- Visible shoulder of a serving robot. It joins the arm's mounting disc to the arm's sheet-steel inner wall, and passes through the body shell.
- Datum: the disc's inner face, with outward positive along the shoulder's axis.
- Disc: mild steel, 71.7 mm across, from 0 to 8 mm.
- Arm wall: flat steel sheet, 1.5 mm thick, its near face at 64 mm. Its edge passes 34.3 mm from the shoulder's axis at the top and 34.9 mm at the rear. The arm's cover wraps that edge, adds 1.7 mm, and starts at 64 mm too.
- Body shell: a round opening of 81 mm, about 18 mm from the datum. The shell may sit 2 mm off centre and must not be touched.
- Two M8 cap screws, 23 mm above and below the axis, are driven through this part from the arm's end. Their heads are 13 mm across.
- Load: a person leaning on the arm, 150 N down at 99 mm, and up to 210 mm ahead of the shoulder's axis, where the arm's cover ends. The meal is carried by a separate tube inside.
- 400 a year; painted to match the arm.

The disc and the shell's opening leave little choice of diameter. The bore is 72 mm, which slips over the disc with 0.15 mm all round. The outside is 76 mm, so 2.5 mm stays free in the opening, more than the shell's 2 mm scatter.

That makes a 2 mm wall, turned from S235 tube, which welds to both neighbours. It is strong enough: 150 N at 91 mm from the disc gives 13.7 N m, or under 2 MPa. At 210 mm ahead of the axis the same 150 N also twists the stub with 31.5 N m, which adds 1.9 MPa of shear. Together that is under 4 MPa, and S235 yields at 235 MPa.

The stub is 61 mm long and starts at 3 mm. It overlaps the disc by 5 mm, and the disc's bare edge leaves a corner for the weld.

At the arm's end the last 4 mm widen to 80 mm. The face against the thin sheet is then 4 mm broad instead of 2, but not all round. At the top and the rear the sheet's edge runs inside the ring, over about 60 degrees each, and the ring stands up to 4 mm past the arm's skin. Weld the ring's rim to the sheet on the other 240 degrees only, and keep the bare end face clean, as the cover butts against it. That leaves 168 mm of seam, which the twist loads with about 5 MPa on average at a 1 mm throat, so the joint holds. The bore stays open from end to end, so both M8 screws and their key pass through.

The model, in build123d:

```python
"""Shoulder stub. z = 0 is its end on the disc, 3 mm outward of the datum, and +z points outward. arm_x and beam_end_x count from the robot's middle; the datum is at beam_end_x."""

from build123d import *

lead_in = 0.5
arm_x, arm_w = 279, 70
arm_in = arm_x - arm_w / 2
stub_d, stub_bore, stub_ring_d, stub_ring_w = 76, 72, 80, 4
beam_end_x = 180
stub_x = beam_end_x + 3
stub_l = arm_in - stub_x
stub_profile = [(stub_bore / 2, 0), (stub_d / 2 - lead_in, 0), (stub_d / 2, lead_in), (stub_d / 2, stub_l - stub_ring_w), (stub_ring_d / 2 - lead_in, stub_l - stub_ring_w),
                (stub_ring_d / 2, stub_l - stub_ring_w + lead_in), (stub_ring_d / 2, stub_l), (stub_bore / 2, stub_l)]
profile = stub_profile

with BuildPart() as body:
    with BuildSketch(Plane.XZ):
        Polygon(*profile, align=None)
    revolve()

result = body.part
```
